This bed carries the bar while a band saw's vise holds it; x runs from the fixed jaw's face toward the crank, y from the bed's middle toward the blade, z up from its top. It stands at z −100 on a round table of 200 centred on (0, 98), with M8 threads at (−16, 18), (−16, 73), (−16, 138) and (69, 140), and a strap props it by two M8 screws at x 418, y ±38, z −79. The fixed jaw hangs on M10 screws at y ±35, z −14; the moving jaw opens to x 263, guided by a 22 mm tongue and nut 35 to 120 behind its face; its 20 mm screw, at z −50, thrusts on a housing at x 428 with M8 screws at y ±51. In the bed's end a 32 mm collar on the screw, from x 423, presses a 28 mm return spring against a seat at x 405. The wall toward the blade takes a transport bracket's M6 screw at x 336, z −59, and has a 13 mm hole for a stock stop at x 125, z −58. Clamping takes 4 kN up to 89 above the top, the blade cuts along y 98 to 3.5 below it, coolant runs everywhere, and 1,500 are made yearly.

Grey iron suits a bed that is slid on and has faces on many sides. I sand-cast it, with one core for the whole underside, and mill the faces.

The bed is an open box: a 13 mm deck, 16 along the slot where the jaw's nut bears from below, and side walls of about 9. Clamping high on the jaws bends it. 4 kN at 113 mm from the section's centre, on a modulus of about 64 cm³, gives 7 MPa; with the direct pull the top sees about 9 MPa, little for iron.

The 22 mm slot runs from x 33 to 383, so tongue and nut stay in it over the whole travel. A 13 mm foot spreads sideways under the blade to reach all four table screws. Above it a block carries the off-cut beyond the blade. Its top lies 6 below the bed's, so the teeth end 2.5 mm clear of it. Toward the strap the underside rises, which saves iron. There it comes close to the return spring's bore, so I keep this to 30 up to x 420, which clears the spring by 1 mm all round and leaves 3 to 4 mm of iron below. A bore of 34 all the way would leave only 1 to 2 mm from x 405 to 418, which a sand casting can't promise, and might break through; only the collar beyond needs 34.

CAD program (CadQuery, mm):

```python
"""Vise bed."""

import math
import cadquery as cq

SIDES = (-1, 1)
DRAFT = 1
ROOT_R = 3
PAD_H = 1.5
STOCK = 2.5
HEAVY_STOCK = 3.5


def lean(height, angle=DRAFT):
    """How far a drafted wall leans over that height."""
    return height * math.tan(math.radians(angle))


def about(size, middle=0):
    return middle - size / 2, middle + size / 2


CLEAR = {3: 3.4, 4: 4.5, 5: 5.5, 6: 6.6, 8: 9, 10: 11, 12: 12.5, 16: 16.5}
SWIVEL_Y = -45
TABLE_TOP = 540
BED_SCREWS = [(69, 42), (-16, 40), (-16, -25), (-16, -80)]
BED_Y, BED_TOP, BED_L, BED_W, BED_DECK, BED_WALL = -143, 640, 418, 140, 16, 9
BED_OFFSET = SWIVEL_Y - BED_Y
BED_SOLE, BED_FOOT_T, BED_LUG_Z = TABLE_TOP - BED_TOP, 13, -92
BED_ROOM, BED_WAYS_W, FOOT_X, FOOT_Y, OFFCUT = (18, 396), 52, (-32, 92), (-12, 153), (88, 126, -6)  # OFFCUT: corner of the block that carries the off-cut
FOOT_STEP, FOOT_CORNER, BED_ARCH_X, BED_ARCH_Z = (10, 60), (76, 136), 97, -68  # the underside rises from the foot to the bed's end
SLOT_W = 22
SCREW_Z = -50
LEAD_D = 20
JAW_GAP = 183
JAW_OPENS = 80
NUT_X = 35
JAW_LEVER_X = 106
SLOT_NUT_L = 28
FIXED_JAW_SCREWS = [(b * 35, -14) for b in SIDES]
JAW_SEAT_Z = -46
SLOT_X = (NUT_X + SLOT_W / 2 - 2, JAW_GAP + JAW_OPENS + JAW_LEVER_X + (SLOT_NUT_L - SLOT_W) / 2)
SLOT_EYE_X, SLOT_EYE_D = 381, 27  # the slot ends in a round window
RETURN_SEAT, RETURN_BORE_D = 405, 30  # no wider, as the underside lies close below
COLLAR_ROOM_X, COLLAR_ROOM_D = 420, 34
CAP_SCREWS_Y = (-51, 51)
CAP_X = BED_L + 10
CAP_FLANGE = [(-64, -27, 5), (-25, -47, 12), (25, -47, 12), (64, -27, 5), (64, 27, 5), (25, 47, 12), (-25, 47, 12), (-64, 27, 5)]
BED_SIDE = cq.Plane(  # the drafted wall toward the blade; its normal points into the bed
    origin=(0, BED_W / 2, 0),
    xDir=(1, 0, 0),
    normal=(0, -math.cos(math.radians(DRAFT)), -math.sin(math.radians(DRAFT))),
)
TRANSPORT_SCREW = (336, -59)
STOCK_STOP = (125, -58)
STOCK_STOP_D = 13
STRAP_SCREWS = [(b * 38, -79) for b in SIDES]


def outline(corners):
    """A sketch through corners (x, y), or (x, y, radius) where they are rounded."""
    points = [cq.Vector(corner[0], corner[1], 0) for corner in corners]
    sketch = cq.Sketch().face(cq.Wire.makePolygon(points, close=True))
    for x, y, radius in (corner for corner in corners if len(corner) > 2):
        sketch = sketch.vertices(cq.selectors.NearestToPointSelector((x, y, 0))).fillet(radius).reset()
    return sketch


def oblong(x, y, *radius):
    return [(x[0], y[0], *radius), (x[1], y[0], *radius), (x[1], y[1], *radius), (x[0], y[1], *radius)]


def drafted(corners, span, angle=DRAFT):
    """A cast prism that narrows toward the second end of span."""
    return (
        cq.Workplane("XY", origin=(0, 0, span[0]))
        .placeSketch(outline(corners))
        .extrude(span[1] - span[0], taper=angle)
    )


def block(x, y, z):
    return (
        cq.Workplane("XY")
        .box(x[1] - x[0], y[1] - y[0], z[1] - z[0], centered=False)
        .translate((x[0], y[0], z[0]))
    )


def holes(plane, origin, diameter, places, depth):
    return cq.Workplane(plane, origin=origin).pushPoints(places).circle(diameter / 2).extrude(depth)


def vise_bed_solid():
    """The bed as it is drawn from the sand, full down to its sole."""
    sole, (block_x, block_y, block_z), (rear, front), (near, far) = BED_SOLE - HEAVY_STOCK, OFFCUT, FOOT_X, FOOT_Y
    spread, end = lean(-sole), CAP_X + HEAVY_STOCK
    foot_top = BED_SOLE + BED_FOOT_T + PAD_H

    bed = drafted(oblong((-2 - spread, BED_L), about(BED_W + 2 * spread), 4), (sole, HEAVY_STOCK))
    # carries the off-cut, just under the blade
    bed = bed.union(drafted(oblong((-2 - spread, block_x + spread), (0, block_y + spread), 4), (sole, block_z + STOCK)))
    bed = bed.edges(cq.selectors.NearestToPointSelector((block_x + 1, BED_W / 2 + 1, sole / 2))).fillet(ROOT_R)

    # takes the cam housing and the strap
    pad = [(y, SCREW_Z + z, radius) for y, z, radius in CAP_FLANGE[4:]]
    bed = bed.union(
        cq.Workplane("YZ", origin=(BED_L - 5, 0, 0))
        .placeSketch(outline([(-pad[0][0] - spread, sole), (pad[0][0] + spread, sole), *pad]))
        .extrude(end - BED_L + 5)
    )
    # the root runs on round the whole pad
    bed = bed.edges(cq.selectors.NearestToPointSelector((BED_L - lean(pad[1][1] - sole), 0, pad[1][1]))).fillet(2)

    foot = drafted(
        [(rear, near, 4), (FOOT_STEP[0], near, 4), (*FOOT_STEP, 4), (front + 3, FOOT_STEP[1], 4),
         (front + 3, FOOT_CORNER[1], 4), (FOOT_CORNER[0], far, 4), (rear, far, 4)],
        (sole, foot_top), 2,
    ).faces(">Z").edges().fillet(1.5)
    bed = bed.union(foot)
    # the root runs on round the whole foot
    return bed.edges(cq.selectors.NearestToPointSelector((-2 - lean(-foot_top), 57, foot_top))).fillet(2)


def vise_bed_core():
    """The room under the bed and in it."""
    wall, deep, top = BED_W / 2 - BED_WALL, BED_SOLE - 20, 2 * PAD_H - BED_DECK
    core = drafted(oblong(BED_ROOM, about(2 * wall + 4), 10), (deep, top)).faces(">Z").edges().fillet(4)

    # ways of the nut
    core = core.cut(drafted(oblong((SLOT_X[0] - 12, SLOT_X[1] + 11), about(BED_WAYS_W), 6), (top, -BED_DECK - STOCK), 10))
    core = core.edges(
        cq.selectors.BoxSelector(
            (SLOT_X[0] - 13, -BED_WAYS_W / 2 - 1, top - 1),
            (SLOT_X[1] + 12, BED_WAYS_W / 2 + 1, top + 1),
        )
    ).fillet(2)

    core = core.union(
        drafted(oblong((12, OFFCUT[0] - 8), (BED_W / 2 + 2, OFFCUT[1] - 9), 10), (deep, OFFCUT[2] - 10))
        .faces(">Z").edges().fillet(4)
    )
    core = core.union(
        cq.Workplane("XZ")
        .placeSketch(outline([
            (BED_ARCH_X, deep), (BED_ARCH_X, BED_SOLE), (BED_ARCH_X + 4, BED_LUG_Z, 3), (BED_L, BED_ARCH_Z, 2),
            (BED_L, BED_LUG_Z), (CAP_X + 20, BED_LUG_Z), (CAP_X + 20, deep),
        ]))
        .extrude(BED_W / 2 + 10, both=True)
    )
    (wide, high, _), (narrow, low, _) = CAP_FLANGE[4:6]
    for b in SIDES:  # the end pad follows the cam housing's flange
        core = core.union(
            cq.Workplane("YZ", origin=(BED_L, 0, 0))
            .polyline([
                (b * narrow, deep), (b * narrow, SCREW_Z - low), (b * wide, SCREW_Z - high),
                (b * (wide + 10), SCREW_Z - high + 5), (b * (wide + 10), deep),
            ])
            .close()
            .extrude(CAP_X + 20 - BED_L)
        )
    return core


bolts, (block_x, block_y, block_z) = [(x, y + BED_OFFSET) for x, y in BED_SCREWS], OFFCUT
bolt_z = BED_SOLE + BED_FOOT_T

bed = (
    vise_bed_solid()
    .cut(vise_bed_core())
    .intersect(block((FOOT_X[0], CAP_X), (-BED_W, FOOT_Y[1]), (BED_SOLE, 0)))
    .cut(block((SLOT_X[0] - 14, SLOT_X[1] + 13), about(BED_WAYS_W + 2), (SCREW_Z, -BED_DECK)))
    .cut(block((-10, 0), (-BED_W, FOOT_Y[1]), (JAW_SEAT_Z, 0)))
    .cut(block((0, block_x + 10), (BED_W / 2 + 0.2, block_y + 5), (block_z, 0)))
)

bed = bed.cut(
    cq.Workplane("XY")
    .center(sum(SLOT_X) / 2, 0)
    .slot2D(SLOT_X[1] - SLOT_X[0] + SLOT_W, SLOT_W)
    .extrude(-BED_DECK)
)
bed = (
    bed.cut(holes("XY", (0, 0, 0), SLOT_EYE_D, [(SLOT_EYE_X, 0)], -BED_DECK - 1))
    .cut(holes("YZ", (CAP_X, 0, 0), LEAD_D + 0.5, [(0, SCREW_Z)], -40))
    .cut(holes("YZ", (RETURN_SEAT, 0, 0), RETURN_BORE_D, [(0, SCREW_Z)], 25))
    .cut(holes("YZ", (COLLAR_ROOM_X, 0, 0), COLLAR_ROOM_D, [(0, SCREW_Z)], 10))
    .cut(holes("YZ", (CAP_X, 0, 0), 8, [(y, SCREW_Z) for y in CAP_SCREWS_Y], -20))
    .cut(holes("YZ", (0, 0, 0), 10, FIXED_JAW_SCREWS, 22))
    .cut(holes("YZ", (BED_L, 0, 0), 8, STRAP_SCREWS, CAP_X - BED_L))
    .cut(holes("XY", (0, 0, bolt_z), CLEAR[8], bolts, -BED_FOOT_T))
    .cut(holes("XY", (0, 0, bolt_z), 18, bolts, PAD_H))
)
for diameter, place in ((6, TRANSPORT_SCREW), (STOCK_STOP_D, STOCK_STOP)):
    bed = bed.cut(cq.Workplane(BED_SIDE).pushPoints([place]).circle(diameter / 2).extrude(BED_WALL + 2))

result = bed
```
